Two of these go in every desk, 20,000 a year. The part runs along the floor from a rear foot to a sloping leg, and is welded to the leg.

Datum: the foot's axis where it meets the part's underside. The foot has an M8 stud, 25 mm long, that enters square to the underside and must screw in and out for levelling. Measured forward along the underside, the leg's flat rear face is 509 mm away; it leans back 31° from square. The leg is 30 mm wide. The rear end is open to view and gets a bought plug that reaches 11 mm in. It must not pass the desk's rear edge, 66 mm behind the datum.

With someone leaning on a rear corner, the foot pushes up with 520 N.

This is a cantilever: the foot lifts one end and the weld holds the other. The moment at the leg is 520 N x 509 mm = 265 N m. Stock S235 box tube, 38 x 25 x 1.6 mm and set on edge, has a section modulus of 1,876 mm³ and sees 141 MPa there. It yields at 235 MPa. The 25 mm width leaves 2.5 mm of leg on each side for the weld.

The front end is sawn at 31° to lie flat on the leg, so the underside is longer than the top. The rear end is square and 32 mm behind the foot. That leaves the plug clear of the thread and stays inside the desk's edge.

One 11 mm hole in the lower wall takes an M8 rivet nut, because the wall is too thin to tap. It lies at the foot, where there is hardly any bending.

CAD program (CadQuery, mm):

```python
"""Floor tube. The origin is the middle of the rear end, 32 behind the foot's axis and 19 above the underside; x runs forward along the tube."""

from math import cos, radians, sin
import cadquery as cq

FOOT_H = 18
SOLE_R = 150
RIVET_NUT = {6: (9, 13, 11), 8: (11, 15, 13)}  # hole, flange, length as set
FLANGE_T = 1.5
TUBE_R = 3
PLATE_T = 3
LEG_D = 60
LEAN = 35
FOOT_X, SEAT_Z = 283, FOOT_H + FLANGE_T
TIP_Z = SEAT_Z + PLATE_T
FLOOR_W, FLOOR_H, RISE, HEEL_TO_FOOT = 25, 38, 4, 32
FLOOR_WALL = 1.6
FLOOR_MITRE = LEAN - RISE
REAR_FOOT = cq.Location((-FOOT_X, 0, SOLE_R * (1 - cos(radians(RISE)))), (0, -RISE, 0))
HEEL = REAR_FOOT * cq.Location((-HEEL_TO_FOOT, 0, SEAT_Z + FLOOR_H / 2))
HEEL_X, _, HEEL_Z = HEEL.toTuple()[0]
HEEL_TO_LEG = (FOOT_X - HEEL_X) * cos(radians(LEAN)) - (HEEL_Z - TIP_Z) * sin(radians(LEAN)) - LEG_D / 2
FLOOR_L = HEEL_TO_LEG / cos(radians(FLOOR_MITRE))


def rounded_bar(w, h, r, length):
    return cq.Workplane("YZ").rect(w, h).extrude(length).edges("|X").fillet(r)


def box_section(w, h, wall, length):
    outer = rounded_bar(w, h, TUBE_R, length)
    return outer.cut(rounded_bar(w - 2 * wall, h - 2 * wall, TUBE_R - wall, length))


leg_face = cq.Plane(
    origin=(FLOOR_L, 0, 0),
    xDir=(0, 1, 0),
    normal=(cos(radians(FLOOR_MITRE)), 0, sin(radians(FLOOR_MITRE))),
)
beyond_leg_face = cq.Workplane(leg_face).rect(4 * FLOOR_H, 4 * FLOOR_H).extrude(2 * FLOOR_H)
rivet_nut_hole = (
    cq.Workplane("XY", origin=(HEEL_TO_FOOT, 0, -FLOOR_H / 2))
    .circle(RIVET_NUT[8][0] / 2)
    .extrude(FLOOR_WALL)
)

result = (
    box_section(FLOOR_W, FLOOR_H, FLOOR_WALL, FLOOR_L + FLOOR_H)
    .cut(beyond_leg_face)
    .cut(rivet_nut_hole)
)
```
